Wanted: the filling of a small cargo door on an aircraft that is already at its mass limit.
- It lies on the outer side of a thin metal frame, which carries hinge and latch. Datum: the door's middle, x toward the hinge.
- The frame is flat from x −126.4 to 124 and over y ±136.4. Beyond that, on the latch side and at top and bottom, it curves up into flanges.
- Heads of the hinge's rivets, 5 across, stand at x 119.
- The latch's round body, 26 across, sits on the frame at x −106, y 0, and must reach it.
- The frame has a large opening, which this part must close against light rain. A soft pad on its inner face steadies the cargo.
- 50 a year.

The frame takes the hinge and latch forces, so this part only has to close a window and stay flat. Skinned foam board, 3 thick, does that at 450 g a square metre: 0.242 × 0.273 × 450 = 30 g. Its plastic skins keep rain out and give a surface to bond to.

It is cut on a knife plotter as a plain rectangle, 241.9 x 272.8, with 2 mm corners. A laser would melt the foam back between its skins, and could set it alight. On three sides it ends where the frame's bends begin, so it lies flat and doesn't ride up on the curve. Toward the hinge it stops at x 115.5, 1 mm short of the rivet heads.

A 26.4 hole lets the latch's body stand directly on the metal, so turning the latch doesn't load the foam. The hole leaves 7 mm of board to the nearest edge.

The part in build123d (millimetres):

```python
"""Door."""

from build123d import *

SEAT_PLAY = 0.4  # of the latch's body in its hole, on the diameter
BOX_W = 276
BOX_H = 296
PANEL_T = 3  # rigid foam board between two plastic skins
HINGE_X = 126.5
DOOR_RIVET_X = HINGE_X - 7.5
DOOR_INSET = 10
DOOR_T = 0.8
DOOR_BEND = 0.8
DOOR_LEFT = DOOR_INSET + DOOR_BEND + DOOR_T - BOX_W / 2
DOOR_HALF = BOX_H / 2 - DOOR_INSET - DOOR_BEND - DOOR_T
DOOR_BOARD_END = DOOR_RIVET_X - 3.5
LATCH_X = -106
LATCH_BODY = 26

with BuildPart() as door:
    with BuildSketch():
        with Locations(((DOOR_LEFT + DOOR_BOARD_END) / 2, 0)):
            RectangleRounded(DOOR_BOARD_END - DOOR_LEFT, 2 * DOOR_HALF, 2)
    extrude(amount=PANEL_T)
    with Locations((LATCH_X, 0)):
        Hole((LATCH_BODY + SEAT_PLAY) / 2)

result = door.part
```
